- Runs free on a cross shaft between two equal bevel gears and passes their torque to the shaft. It turns slowly, only when the two gears differ.
- Datum: the point where the axes cross at 90°.
- Mating gears: straight mitre, module 3, 18 teeth, 20° pressure angle, 10 mm face, same size as this one; backlash 0.4 mm.
- Load: 30 N at each of two meshes, at 23.5 mm radius.
- Bush, pressed in: 10 mm outside, 9 mm long, with a 15 x 1 mm flange on the side away from the datum. The flange runs against a wall 32 mm from the datum.
- Spacer on the shaft: 12 mm across, ends 21.6 mm from the datum.
- No lubrication, indoors, quiet.
- 20 needed a year.

The mates fix the teeth: 18 at module 3 on a 45° cone, 54 mm pitch diameter. What remains open is material and body.

At 30 N the tooth root sees 30 / (10 x 2.6 x 0.34) = 3.4 MPa, with 2.6 mm the module at mid-face. PA12 bears that easily, runs dry and is quiet. Powder printing makes bevel teeth without a cutter at this volume, and 0.4 mm of backlash takes up its scatter. The teeth face upward in the printer.

The body's flat faces lie 21.8 and 30.8 mm from the datum, so it is as thick as the bush is long. The flange then has 0.2 mm to the wall and the inner face 0.2 mm to the spacer. The bush's seat is printed at 9.5 mm and then reamed to 10 mm, because the gear's centring depends on it. A seat printed at 10 mm would leave the reamer no stock, and a print that comes out wide would not hold the bush. The reamer takes 0.25 mm a side, so the lead-in is printed that much larger and 0.4 mm of it remains.

Six 4 mm holes go through the web.

The model, in build123d:

```python
"""Planet gear."""

from math import acos, atan, cos, pi, radians, sin, tan
from build123d import *

UNDER_FACE = (Align.CENTER, Align.CENTER, Align.MAX)
LEAD = 0.4  # lead-in on the bush's seat
MODULE, TEETH, PRESSURE_ANGLE, FACE, BACKLASH = 3, 18, 20, 10, 0.4
GEAR_TOE, GEAR_BACK = 21.8, 30.8  # flat faces, from the cone's apex
GEAR_HOLES, GEAR_HOLE_D, GEAR_HOLE_R = 6, 4, 13.5
BUSH_D = 10
REAM = 0.5  # the seat is printed this much narrower, then reamed to BUSH_D


def bore(d, depth, lead=LEAD):
    """A hole down from z = 0, with a lead-in."""
    with BuildPart(mode=Mode.PRIVATE) as hole:
        Cylinder(d / 2, depth, align=UNDER_FACE)
        Cone(d / 2, d / 2 + lead, lead, align=UNDER_FACE)
    return hole.part


def mitre_gear():
    """A straight mitre gear with spherical involute teeth; the cone's apex is the origin, and a tooth lies on +x."""
    pitch, pitch_r = pi / 4, MODULE * TEETH / 2
    cone = pitch_r / sin(pitch)
    base = pi / 2 - acos(sin(pitch) * cos(radians(PRESSURE_ANGLE)))
    root, tip = pitch - atan(1.2 * MODULE / cone), pitch + atan(MODULE / cone)
    involute = lambda g: acos(min(1, cos(g) / cos(base))) / sin(base) - acos(min(1, tan(base) / tan(g)))
    half_gap = lambda g: pi / (2 * TEETH) + BACKLASH / (4 * pitch_r) - involute(pitch) + involute(max(g, base))
    on_end = lambda g, length: (length / cos(g - pitch) * sin(g), length / cos(g - pitch) * cos(g))
    toe, heel = on_end(tip, cone - FACE), on_end(tip, cone)
    with BuildPart(mode=Mode.PRIVATE) as gap:
        for z in (toe[1] - 1, GEAR_BACK + 1):
            point = lambda g, side: (z * tan(g) * cos(half_gap(g)), side * z * tan(g) * sin(half_gap(g)))
            flank = [base + (tip + 0.01 - base) * (k / 6) ** 1.5 for k in range(7)]
            with BuildSketch(Plane.XY.offset(z)):
                with BuildLine():
                    Polyline(point(base, -1), point(root, -1), point(root, 1), point(base, 1))
                    Spline(*[point(g, 1) for g in flank])
                    ThreePointArc(point(flank[-1], 1), (z * tan(flank[-1]), 0), point(flank[-1], -1))
                    Spline(*[point(g, -1) for g in flank[::-1]])
                make_face()
        loft(ruled=True)
    with BuildPart(mode=Mode.PRIVATE) as gear:
        with BuildSketch(Plane.XZ):
            Polygon((0, GEAR_TOE), (sum(toe) - GEAR_TOE, GEAR_TOE), toe, heel, (sum(heel) - GEAR_BACK, GEAR_BACK), (0, GEAR_BACK), align=None)
        revolve(axis=Axis.Z)
        with PolarLocations(0, TEETH, 180 / TEETH):
            add(gap.part, mode=Mode.SUBTRACT)
        with PolarLocations(GEAR_HOLE_R, GEAR_HOLES):
            Hole(GEAR_HOLE_D / 2, 2 * GEAR_BACK)
    return gear.part


with BuildPart() as gear:
    add(mitre_gear())
    with Locations((0, 0, GEAR_BACK)):
        add(bore(BUSH_D - REAM, GEAR_BACK - GEAR_TOE, LEAD + REAM / 2), mode=Mode.SUBTRACT)

result = gear.part
```
